In an angle grinder, this piece keeps the motor's front bearing in the gear head and must let cooling air through. The bearing is 22 mm across, its inner ring 12.5 mm, and it sits flush in the middle of the head's flat 60 x 62 mm joint face. The motor housing is screwed against that face. Four hollow dowels of 6.35 mm cross the joint at the corners of a 48 x 47 mm rectangle, the 48 mm along the 60 mm side. Air openings lie on all four sides of the bearing, 15 to 27 mm from its axis. The bevel gears push the bearing outward with about 15 N. Production needs 20,000 a year.

Only 15 N has to be held, so a flat plate trapped in the joint is enough and needs no screws of its own. It is blanked from 1 mm galvanised steel, which arrives already protected.

An 18 mm centre hole overlaps the bearing's rim by 2 mm all round and stays 2.7 mm clear of the turning inner ring. Holes of 6.6 mm drop over the four dowels with 0.25 mm of clearance; these locate the plate while the joint is closed.

Four ports with 3 mm corner radii pass about 900 mm² of air. They leave 3 mm of metal at the outer edge, and broad corners round the dowels where the joint clamps. At 60 x 61 mm with rounded corners, the plate stays within the joint face.

The part in FreeCAD (millimetres):

```python
"""Retainer."""

import FreeCAD as App
import Part
from FreeCAD import Vector

HEAD_FLANGE = (27, 36)
FLANGE_SIZE = (60, 62)
HEAD_SCREW_PITCH = (48, 47)
DOWEL_SEAT = 6.5
HOUSING_FRONT = 37


def oblong(x0, x1, y0, y1, r, height):
    box = Part.makeBox(x1 - x0, y1 - y0, height, Vector(x0, y0, 0))
    upright = [e for e in box.Edges if abs(e.tangentAt(e.FirstParameter).z) > 0.9]
    return box.makeFillet(r, upright)


RETAINER_T, RETAINER_SIZE, RETAINER_HOLES = HOUSING_FRONT - HEAD_FLANGE[1], (FLANGE_SIZE[0], FLANGE_SIZE[1] - 1), (18, DOWEL_SEAT + 0.1)
RETAINER_PORTS, RETAINER_R, PORT_R = [(-27, -17, -12, 12), (17, 27, -12, 12), (-12, 12, -27.5, -18), (-12, 12, 18, 27.5)], 10, 3

width, depth = RETAINER_SIZE
retainer = oblong(-width / 2, width / 2, -depth / 2, depth / 2, RETAINER_R, RETAINER_T)

cutters = [Part.makeCylinder(RETAINER_HOLES[0] / 2, RETAINER_T)]
for sx in (-1, 1):
    for sy in (-1, 1):
        center = Vector(sx * HEAD_SCREW_PITCH[0] / 2, sy * HEAD_SCREW_PITCH[1] / 2, 0)
        cutters.append(Part.makeCylinder(RETAINER_HOLES[1] / 2, RETAINER_T, center))
for port in RETAINER_PORTS:
    cutters.append(oblong(*port, PORT_R, RETAINER_T))

result = retainer.cut(cutters)
Part.show(result)
```
